Make one body for all the valves of a hand pump, fixed to the floor inside its oil tank. Positions are x, y, z from the tank's centre on the floor; the front is −y.

- Pump sleeve: M20x1.5 from above at (−22, 0), on a flat copper washer 17.5 mm across at z 30.
- Inlet and outlet valves: 8 mm balls with light springs. Strainer M10x1; closing plug M12x1.5.
- Release valve: 6 mm ball, M12x1.5 screw and M16x1.5 gland, through the front wall (inner face y −71.96) at x 0, z 25.
- Outlet pipe: M14x1.5, rear, x 0, z 25, sealed on copper.
- Overload valve: 4 mm ball under 215 N, opening at 68 MPa; M20x1.5 cap from above at (2, −25).
- Lid post: M12x1.5 from above at (−22, 41), pulled with 3.5 kN.
- Tank inside: 142 × 144 mm.
- 2,000 a year.

Everything here is a straight hole, so the block is C45 bar, milled on six sides to 69 × 123 × 51 mm and drilled from those faces. It lives in oil and needs no coating.

The release valve and the outlet pipe share one axis, so a single 8 mm gallery joins them. At 89.3 mm it is 11 diameters deep, still within reach of an ordinary drill. The outlet valve crosses it from the right, and the overload valve drops into it from above, so both see the cylinder's pressure.

The overload seat follows from the spring: 215 N at 68 MPa is 3.16 mm², a 2 mm hole. The check balls have 5 mm seats in 10 mm rooms, which leaves a ring for the oil to pass. The release ball's seat is 2.5 mm, so the screw holds only about 335 N at 68 MPa. A 4 mm cross hole lets its oil back to the tank.

Four M8 threads underneath hold the block to the floor. The seats are coined with a ball at assembly.

The model, in CadQuery:

```python
"""Valve block."""

from math import radians, sqrt, tan
import cadquery as cq

tank_t = 3.04
stud_d = 20
fine = 1.5
line_d = 6
hose_thread = 14
tank_d = 150
washer_t = 1.5
block_left, block_right, block_front, block_back, block_h = -44, 25, tank_t - tank_d / 2, 51, 51
block_screws = [(x, y) for x in (-35, 16) for y in (-45, 30)]
gallery_d, gallery_z, gallery_l = 8, 25, 89.3
pump_x, pump_y, relief_x, relief_y = -22, 0, 2, -25
sleeve_socket, relief_socket = 18, 13  # depths of the M20 threads
sleeve_floor = block_h - sleeve_socket - 2 * fine
check_ball = 8
check_room = 10
check_seat = 5
check_spring_d = 7.5
check_wire = 0.5
check_spring_l, inlet_spring_l = 21.5, 10
suction_z, strainer_thread, plug_thread, plug_l, plug_pocket = 8, 10, 12, 12, 2
relief_room = 5
relief_seat = 2
relief_depth = 19.5
release_room = 7
release_seat = 2.5
release_depth = 30
release_thread = 12
release_thread_end = 20
spill_d = 4
spill_depth = 27.8
gland_thread = 16
pipe_socket = 13
post_y = 41
post_in = 13


def seated(ball, room, seat):
    """How far a ball's centre stands before the end of its drilled room when it lies on the seat."""
    return sqrt(ball**2 - seat**2) / 2 - (room - seat) / 2 * tan(radians(20))


ball_reach = sqrt(check_ball**2 - (check_spring_d - 2 * check_wire) ** 2) / 2
check_reach, inlet_reach = check_spring_l + ball_reach, inlet_spring_l + ball_reach
inlet_ball_z = sleeve_floor - inlet_reach
outlet_ball_x = block_right + washer_t - plug_l + plug_pocket - check_reach
inlet_depth = block_h - inlet_ball_z + seated(check_ball, check_room, check_seat)
outlet_depth = block_right - outlet_ball_x + seated(check_ball, check_room, check_seat)


def drilled(body, at, along, *steps):
    """A stepped hole. A step is (diameter, depth, the drill's point), with a point of 140 degrees if none is given."""
    plane = cq.Plane(origin=at, normal=along)
    for d, deep, point in [(*step, 140)[:3] for step in steps]:
        body = body.cut(cq.Workplane(plane).circle(d / 2).extrude(deep))
        if point < 180:
            end = plane.toWorldCoords((0, 0, deep))
            body = body.cut(cq.Solid.makeCone(d / 2, 0, d / 2 / tan(radians(point / 2)), end, plane.zDir))
    return body


def tapped(d, pitch, deep, point=140):
    """The two steps of a blind tapped hole."""
    return (d, deep, 180), (round(d - pitch + 0.01, 1), deep + 2 * pitch, point)


UP, DOWN, LEFT, RIGHT, FRONT, BACK = (0, 0, 1), (0, 0, -1), (-1, 0, 0), (1, 0, 0), (0, -1, 0), (0, 1, 0)
block_holes = {
    "sleeve seat": ([(pump_x, pump_y, block_h)], DOWN, (stud_d, fine, sleeve_socket, 180), []),
    "inlet valve": ([(pump_x, pump_y, block_h)], DOWN, None, [(check_room, inlet_depth), (check_seat, block_h - suction_z - 1)]),
    "post": ([(pump_x, pump_y + post_y, block_h)], DOWN, (plug_thread, fine, post_in + 3), []),
    "overload valve": ([(relief_x, relief_y, block_h)], DOWN, (stud_d, fine, relief_socket, 180), [(relief_room, relief_depth), (relief_seat, block_h - gallery_z - 2)]),
    "suction": ([(block_left, pump_y, suction_z)], RIGHT, (strainer_thread, 1, 10), [(line_d, pump_x - block_left + 3)]),
    "outlet valve": ([(block_right, pump_y, gallery_z)], LEFT, (plug_thread, fine, plug_l + 2), [(check_room, outlet_depth), (check_seat, block_right - pump_x - 3)]),
    "spill to the tank": ([(block_right, block_front + spill_depth, gallery_z)], LEFT, None, [(spill_d, block_right - 1)]),
    "outlet and gallery": ([(0, block_back, gallery_z)], FRONT, (hose_thread, fine, pipe_socket, 180), [(gallery_d, gallery_l)]),
    "gland seat": ([(0, block_front, gallery_z)], BACK, (gland_thread, fine, 9, 180), []),
    "release valve": ([(0, block_front, gallery_z)], BACK, (release_thread, fine, release_thread_end + 2), [(release_room, release_depth), (release_seat, release_depth + 3.5)]),
    "floor screws": ([(x, y, 0) for x, y in block_screws], UP, (8, 1.25, 13), []),
}

block = cq.Workplane("XY", origin=(block_left, block_front, 0)).box(
    block_right - block_left, block_back - block_front, block_h, centered=False
)
for points, along, thread, drills in block_holes.values():
    for at in points:
        block = drilled(block, at, along, *(tapped(*thread) if thread else ()), *drills)

result = block
```
